- Joins a robot's elbow joint to its forearm gearbox. Datum: elbow axis; x forward, y left, z up, mm.
- Elbow reducer: face y = −63, pilot 140 x 4, twelve M10 on an 86 circle.
- Elbow motor: face y = 10, pilot 110, four M8 on 145.
- Gearbox: face x = 150, eight M6, two 6 mm dowels at (y −70.4, z 135.0) and (128.2, 87.4); forearm axis at y 0, z 150, with cables through it and a 47 x 7 seal. Axle ends, 5 deep: 14 across at (y 51.7, z 90.3), 11 across at (99.6, 128.3).
- Forearm motor: face x = 128, axis (99.5, 173.7), pilot 80, four M6 on 100.
- Stop pin: 40 across, 80 sunk from y = −67 at x 95, z 79.7; side load 38 kN, 70 outside that face.
- Valve box rail: face z = 80, four M6 at x −56 and 4, y −45 and −15. Beside it the elbow's grease outlet, M8, at x 40, y −28.
- Cable bracket: face y = −67, two M5 at x 72 and 114, z 116.
- Lifting eye: M10 in the face x = 116, at y 20, z 196; carries 102 kg.
- Peak torque 1,560 N·m about the elbow, 290 about the forearm.
- Each kilogram costs the shoulder 8 N·m.
- 600 a year, oily shop.

Weight at the elbow is expensive, so this is aluminium A356, aged to T6; iron in the same shape would weigh about 2.7 times as much. Six hundred a year pays for a sand pattern and cores.

The casting is a hollow block round the elbow axis, with a web rising to an upright front wall about 28 mm thick. One wall carries the axle seats, the gearbox joint and the forearm motor, so their centre distances are fixed within one piece.

Twelve M10 screws at 40 kN hold 12 x 40 x 0.12 x 43 = 2,480 N·m by friction, above the 1,560 peak. Aluminium would sink under their heads, so a 108 mm recess takes a steel ring beneath them, over 20 mm of metal. Three 10 mm pin holes back the friction.

The stop's socket is 80 mm deep, and a 76 mm boss surrounds its far end, where the pin's lever pushes sideways.

The model, in CadQuery:

```python
"""Elbow casing. J3 is the elbow axis, J4 the forearm's."""

import math
import cadquery as cq

ELBOW_OFFSET = 150
DRAFT = 1.2
STOCK = 3  # on machined faces of castings
LEAD_IN = 0.5
MESH_PLAY, MOTOR_PLAY = 0.04, 0.08  # mean backlash of the wrist's two slow meshes, as set, and of its motor mesh
DRILL_POINT = 140
PITCH = {3: 0.5, 4: 0.7, 5: 0.8, 6: 1, 8: 1.25, 10: 1.5, 12: 1.75, 16: 2}
TAP_DRILL = {3: 2.5, 4: 3.3, 5: 4.2, 6: 5, 8: 6.8, 10: 8.5, 12: 10.2, 16: 14}
CLEAR = {3: 3.4, 4: 4.5, 5: 5.5, 6: 6.6, 8: 9, 10: 11, 12: 13.5, 16: 18}
WAYS = {"+X": (1, 0, 0), "-X": (-1, 0, 0), "+Y": (0, 1, 0), "-Y": (0, -1, 0), "+Z": (0, 0, 1), "-Z": (0, 0, -1)}


class Pocket:
    """Milled from top down to floor. A face is open all round and a step on some sides; a seat is a fitting bore with a lead-in."""

    def __init__(self, way, top, floor, outline, kind="pocket"):
        self.way, self.top, self.floor, self.outline, self.kind = way, top, floor, outline, kind


class Holes:
    """Drilled, tapped or reamed from the face at. sink: diameter and height of the counterbore above that face."""

    def __init__(self, way, at, spots, d, depth, kind="drill", sink=()):
        self.way, self.at, self.spots, self.d, self.depth, self.kind, self.sink = way, at, spots, d, depth, kind, sink


class Teeth:
    """Spur teeth, 20 degrees."""

    def __init__(self, module, count):
        self.module, self.count = module, count

    @property
    def thinning(self):
        """By this a tooth is cut under its nominal thickness."""
        return 0.02 * self.module


def ring(radius, count, first=0, centre=(0, 0)):
    return [polar(radius, first + 360 * k / count, centre) for k in range(count)]


def polar(radius, angle, centre=(0, 0)):
    return (centre[0] + radius * math.cos(math.radians(angle)), centre[1] + radius * math.sin(math.radians(angle)))


def grid(us, vs):
    return [(u, v) for u in us for v in vs]


def disc(d, centre=(0, 0)):
    return [(*centre, d / 2)]


def oblong(u0, u1, v0, v1, r):
    return [(u1 - r, v0 + r, r), (u1 - r, v1 - r, r), (u0 + r, v1 - r, r), (u0 + r, v0 + r, r)]


def square(side, r, centre=(0, 0)):
    return oblong(centre[0] - side / 2, centre[0] + side / 2, centre[1] - side / 2, centre[1] + side / 2, r)


def grown(outline, by):
    return [(u, v, r + by) for u, v, r in outline]


def centres(pinion, wheel):
    return pinion.module * (pinion.count + wheel.count) / 2


def set_centres(pinion, wheel, play=MESH_PLAY):
    """The centre distance at which a mesh has that backlash."""
    return centres(pinion, wheel) - (pinion.thinning + wheel.thinning - play) / (2 * math.tan(math.radians(20)))


class Servo:
    """A 200 V servo motor with brake and encoder."""

    def __init__(self, pilot, circle):
        self.pilot, self.circle = pilot, circle

    def screws(self, centre=(0, 0)):
        return ring(self.circle / 2, 4, 45, centre)


J3_MOTOR = Servo(110, 145)
J4_MOTOR = Servo(80, 100)
J3_CARRIER = 140
CARRIER_PILOT = 4
FIRST_CAGE = (12, 15, 15)
SECOND_CAGE = (15, 21, 15)
SLEEVE_SEAL = (30, 47, 7)
J4_PINION_TEETH = Teeth(0.8, 17)
FIRST_WHEEL_TEETH = Teeth(0.8, 96)
FIRST_SHAFT_TEETH, SECOND_WHEEL_TEETH = Teeth(1, 22), Teeth(1, 100)
SECOND_SHAFT_TEETH = Teeth(2, 19)
J4_OUTPUT_TEETH = Teeth(2, 60)
ECCENTRIC = 0.15
AXLE_SUNK = 5
J4_LINES = (-49, 38.5, 90)
J4_SECOND = polar(set_centres(SECOND_SHAFT_TEETH, J4_OUTPUT_TEETH), J4_LINES[0])
J4_FIRST = polar(set_centres(FIRST_SHAFT_TEETH, SECOND_WHEEL_TEETH), J4_LINES[1], J4_SECOND)
J4_INPUT = polar(set_centres(J4_PINION_TEETH, FIRST_WHEEL_TEETH, MOTOR_PLAY), J4_LINES[2], J4_FIRST)


def axle_spots(first, second, lines):
    """In the middle of its adjustment, an axle's throw stands square to the line of the mesh that it sets."""
    return [polar(ECCENTRIC, line - 90, centre) for centre, line in zip((second, first), lines)]


J4_AXLES = axle_spots(J4_FIRST, J4_SECOND, J4_LINES)


def axle_seats(way, face, spots):
    """Seats for the two axles: blind and tapped for their screws."""
    floor = face + (-AXLE_SUNK if way[0] == "+" else AXLE_SUNK)
    cuts = {f"{name} axle's seat": Pocket(way, face, floor, disc(cage[0] - 1, spot), "seat") for name, cage, spot in zip(("second", "first"), (SECOND_CAGE, FIRST_CAGE), spots)}
    return cuts | {"axle threads": Holes(way, floor, spots, 4, 8.2, "tap")}


ELBOW_BRACKET_FOOT = grid((-28, 14), (-16,))
J3_SEAT = -63
J3_CARRIER_SPOTS = ring(43, 12)
J3_CARRIER_PINS, CARRIER_PIN = ring(54, 3, 45), (10, 24)  # three spring pins, half in the carrier, back the friction of its screws, and yield to its pilot
J4_LID, J4_MOTOR_SEAT = 150, 128
J4_ROOM = [(0, 0, 64), (*J4_SECOND, 53), (*J4_FIRST, 42), (116, 36, 22), (40, 62, 22), (0, 64, 22), (-26, 63, 22)]
GEARBOX = grown(J4_ROOM, 17)
GEARBOX_SPOTS = [polar(J4_ROOM[k][2] + 7.5, angle, J4_ROOM[k][:2]) for k, angle in ((0, 170), (0, 215), (1, 235), (1, 290), (2, 345), (3, 20), (4, 65), (6, 125))]
GEARBOX_DOWELS = [polar(J4_ROOM[k][2] + 8, angle, J4_ROOM[k][:2]) for k, angle in ((0, 192), (2, 305))]


def raised(spots):
    """Spots about the forearm's axis, as seen from J3."""
    return [(s[0], s[1] + ELBOW_OFFSET, *s[2:]) for s in spots]


J3_MOTOR_SEAT, ELBOW_HOOD, RAIL_PAD = 10, 22, 80
ELBOW_BLOCK = oblong(-84, 82, -78, 84, 20)
ELBOW_WEB = [(30, -46, 30), (140, 34, 14), (140, 112, 14), (74, 112, 14), (64, 46, 30)]
ELBOW_WEB_POCKET = [(86, 6, 10), (108, 29, 9), (80, 30, 8)]
ELBOW_WALL = raised([GEARBOX[0], (0, -109, 24), *GEARBOX[1:]])
BOX_LINE = -30  # y of the valve box and its rail, between the J4 motor and the sweep of the lower arm's lug
RAIL_SPOTS, ELBOW_BRACKET_AT = grid((-56, 4), (BOX_LINE - 15, BOX_LINE + 15)), (100, 132)
J3_OUTLET = (40, -28)
EYE_FACE, EYE_AT = 116, (20, 196)
EYE_PAD = oblong(EYE_FACE - STOCK, 132, EYE_AT[1] - 17, EYE_AT[1] + 17, 5)
ELBOW_STOP_AT = polar(124, 40)
ELBOW_STOP_D = 40
ELBOW_STOP_SUNK = 80
ELBOW_STOP_BOSS = 76
CARRIER_RING, CARRIER_RING_AT = disc(105), -43
ELBOW_CUTS = {
    "joint face": Pocket("+X", J4_LID + 7, J4_LID, grown(ELBOW_WALL, 45), "face"),
    "sleeve seal seat": Pocket("+X", J4_LID, J4_LID - 7.5, raised(disc(SLEEVE_SEAL[1])), "seat"),
    "way for the sleeve": Pocket("+X", J4_LID - 7.5, 120, raised(disc(36))),
    "way for the pinion": Pocket("+X", J4_LID, 130, raised(disc(32, J4_INPUT))),
    **axle_seats("+X", J4_LID, raised(J4_AXLES)),
    "gear housing threads": Holes("+X", J4_LID, raised(GEARBOX_SPOTS), 6, 14, "tap"),
    "dowel holes": Holes("+X", J4_LID, raised(GEARBOX_DOWELS), 6, 8, "ream"),
    "J4 motor face": Pocket("-X", 121, J4_MOTOR_SEAT, raised(square(98, 12, J4_INPUT))),
    "J4 motor seat": Pocket("-X", J4_MOTOR_SEAT, J4_MOTOR_SEAT + 4, raised(disc(J4_MOTOR.pilot, J4_INPUT)), "seat"),
    "J4 motor threads": Holes("-X", J4_MOTOR_SEAT, raised(J4_MOTOR.screws(J4_INPUT)), 6, 13, "tap"),
    "eye bolt thread": Holes("-X", EYE_FACE, [EYE_AT], 10, 20, "tap", (27, STOCK + 1)),
    "J3 motor recess": Pocket("+Y", ELBOW_HOOD, J3_MOTOR_SEAT, square(136, 22)),
    "J3 motor seat": Pocket("+Y", J3_MOTOR_SEAT, J3_MOTOR_SEAT - 5, disc(J3_MOTOR.pilot), "seat"),
    "J3 motor threads": Holes("+Y", J3_MOTOR_SEAT, J3_MOTOR.screws(), 8, 16, "tap"),
    "carrier ring recess": Pocket("+Y", J3_MOTOR_SEAT - 5, CARRIER_RING_AT, grown(CARRIER_RING, 1.5)),
    "reducer side": Pocket("-Y", J3_SEAT - CARRIER_PILOT - 2 * STOCK, J3_SEAT - CARRIER_PILOT, oblong(-100, 121, -95, 146, 12)),
    "J3 reducer seat": Pocket("-Y", J3_SEAT - CARRIER_PILOT, J3_SEAT, disc(J3_CARRIER), "seat"),
    "carrier screw holes": Holes("-Y", J3_SEAT, J3_CARRIER_SPOTS, CLEAR[10], 24),
    "carrier dowel holes": Holes("-Y", J3_SEAT, J3_CARRIER_PINS, CARRIER_PIN[0], CARRIER_PIN[1] / 2 + 1),
    "stop socket": Pocket("-Y", J3_SEAT - CARRIER_PILOT, J3_SEAT - CARRIER_PILOT + ELBOW_STOP_SUNK, disc(ELBOW_STOP_D, ELBOW_STOP_AT), "seat"),
    "stop screw hole": Holes("+Y", ELBOW_HOOD - 2, [ELBOW_STOP_AT], CLEAR[8], 10, sink=(15, 3)),
    "grease outlet": Holes("+Z", RAIL_PAD, [J3_OUTLET], 8, 12, "tap", (16, 12)),
    "way to the grease outlet": Holes("+Z", RAIL_PAD, [J3_OUTLET], TAP_DRILL[8], 38),
    "bracket threads": Holes("-Y", J3_SEAT - CARRIER_PILOT, [(ELBOW_BRACKET_AT[0] + u, ELBOW_BRACKET_AT[1] + v) for u, v in ELBOW_BRACKET_FOOT], 5, 11, "tap"),
    "rail pad": Pocket("+Z", 85, RAIL_PAD, oblong(-100, 30, -85, 40, 12)),
    "rail threads": Holes("+Z", RAIL_PAD, RAIL_SPOTS, 6, 15, "tap"),
}


def point(way, at, spot):
    u, v = spot
    return {"X": (at, u, v), "Y": (u, at, v), "Z": (u, v, at)}[way[-1]]


def across(axis, at):
    """The workplane square to an axis, in which spots and outlines are given."""
    return cq.Workplane({"X": "YZ", "Y": "XZ", "Z": "XY"}[axis[-1]], origin=point(axis, at, (0, 0)))


def facing(way, at, spot=(0, 0)):
    """A place on a face, with its z along the way."""
    return cq.Location(cq.Plane(point(way, at, spot), WAYS["+Y" if way[1] == "X" else "+X"], WAYS[way]))


def belt(outline):
    """For each circle of an outline, where the belt runs on to it, its middle, and where it runs off."""
    normals = []
    for (u0, v0, r0), (u1, v1, r1) in zip(outline, outline[1:] + outline[:1]):
        normals.append(math.degrees(math.atan2(v1 - v0, u1 - u0) - math.acos((r0 - r1) / math.hypot(u1 - u0, v1 - v0))))
    arcs = []
    for (u, v, r), on, off in zip(outline, normals[-1:] + normals[:-1], normals):
        wrap = (off - on) % 360
        arcs.append([polar(r, on + share * wrap, (u, v)) for share in (0, 0.5, 1)])
    return arcs


def sketch_of(outline, plane):
    if len(outline) == 1:
        u, v, r = outline[0]
        return plane.moveTo(u, v).circle(r)
    arcs = belt(outline)
    drawn = plane.moveTo(*arcs[0][0])
    for arc, following in zip(arcs, arcs[1:] + arcs[:1]):
        drawn = drawn.threePointArc(arc[1], arc[2]).lineTo(*following[0])
    return drawn.close()


def prism(axis, outline, start, end, draft=0, edge=0):
    """An outline extruded along an axis, drawn in by the draft, with its far edge rounded."""
    reach = start - end if axis[-1] == "Y" else end - start  # the XZ plane faces -Y
    solid = sketch_of(outline, across(axis, start)).extrude(reach, taper=draft)
    if edge:
        solid = solid.faces((">" if end > start else "<") + axis[-1]).edges().fillet(edge)
    return solid


def spun(profile):
    """A profile of (radius, height) revolved about z."""
    return cq.Workplane("XZ").polyline(profile).close().revolve(360, (0, 0, 0), (0, 1, 0)).val()


def hole_profile(holes):
    """Half the section of one hole, from its counterbore down to the drill's point."""
    profile = [(0, holes.sink[1]), (holes.sink[0] / 2, holes.sink[1]), (holes.sink[0] / 2, 0)] if holes.sink else [(0, 0)]
    drill, reach = pilot_of(holes)
    profile += [(holes.d / 2, 0), (holes.d / 2, -holes.depth)]
    if drill < holes.d:
        profile += [(drill / 2, -holes.depth), (drill / 2, -reach)]
    return profile + [(0, -reach - drill / 2 / math.tan(math.radians(DRILL_POINT / 2)))]


def pilot_of(holes):
    """The drill of a hole, and how deep its full diameter goes."""
    if holes.kind == "tap":
        return TAP_DRILL[holes.d], holes.depth + 2 * PITCH[holes.d]
    return (holes.d - 0.2, holes.depth + 1) if holes.kind == "ream" else (holes.d, holes.depth)


def machine(part, *cuts):
    """Takes pockets and holes out of the part."""
    for cut in cuts:
        if isinstance(cut, Holes):
            hole = spun(hole_profile(cut))
            tool = cq.Workplane().newObject([hole.moved(facing(cut.way, cut.at, spot)) for spot in cut.spots])
        elif cut.kind == "seat":
            (u, v, r), depth = cut.outline[0], abs(cut.top - cut.floor)
            seat = spun([(0, 0), (r + LEAD_IN, 0), (r, -LEAD_IN), (r, -depth), (0, -depth)])
            tool = cq.Workplane(obj=seat.moved(facing(cut.way, cut.top, (u, v))))
        else:
            tool = prism(cut.way, cut.outline, cut.floor, cut.top)
        part = part.cut(tool)
    return part


def elbow_casing_casting():
    web = prism("Y", ELBOW_WEB, 0, J3_SEAT - CARRIER_PILOT - 2, DRAFT, 4).union(prism("Y", ELBOW_WEB, 0, 8, DRAFT, 5))
    # a slab whose faces fall away by the draft on both sides of the parting
    inner, outer, half = 122, J4_LID + 6, 300
    fall = half * math.tan(math.radians(DRAFT))
    slab = (
        cq.Workplane("XY", origin=(0, 0, -half))
        .polyline([(inner, 0), (inner + fall, -half), (outer - fall, -half), (outer, 0), (outer - fall, half), (inner + fall, half)])
        .close()
        .extrude(2 * half)
    )
    root = cq.selectors.BoxSelector((inner - 1, -75, -100), (inner + 2, 10, 200), boundingbox=True)
    casting = (
        slab.union(web)
        .edges(root)
        .fillet(10)
        .intersect(prism("X", ELBOW_WALL, 100, 165))  # the wall, with the web's blended root
        .union(web)
        .union(prism("Y", ELBOW_BLOCK, 0, ELBOW_HOOD, DRAFT, 5))
        .union(prism("Y", disc(ELBOW_STOP_BOSS, ELBOW_STOP_AT), 0, ELBOW_HOOD, DRAFT, 5))
        .union(prism("Y", ELBOW_BLOCK, 0, J3_SEAT - CARRIER_PILOT - STOCK, DRAFT, 6))
        .cut(prism("Y", ELBOW_WEB_POCKET, J3_SEAT - CARRIER_PILOT - STOCK, -14, 2, 4))
    )
    for end in (EYE_AT[0] + 18, -6):
        casting = casting.union(prism("Y", EYE_PAD, 0, end, DRAFT, 3))
    return casting


def elbow_casing_cores():
    core = (
        prism("Y", disc(104), -18, 70, DRAFT)
        .union(prism("Y", oblong(-64, 55, -60, 55, 34), -16, -40, DRAFT, 3))
        .union(prism("Y", disc(42), -35, -105, DRAFT))
    )
    stop_socket = prism("Y", disc(ELBOW_STOP_D - 4, ELBOW_STOP_AT), J3_SEAT - CARRIER_PILOT + ELBOW_STOP_SUNK - 2, -115, DRAFT / 2)
    return [core, stop_socket]


casing = elbow_casing_casting()
for core in elbow_casing_cores():
    casing = casing.cut(core)

result = machine(casing, *ELBOW_CUTS.values())
```
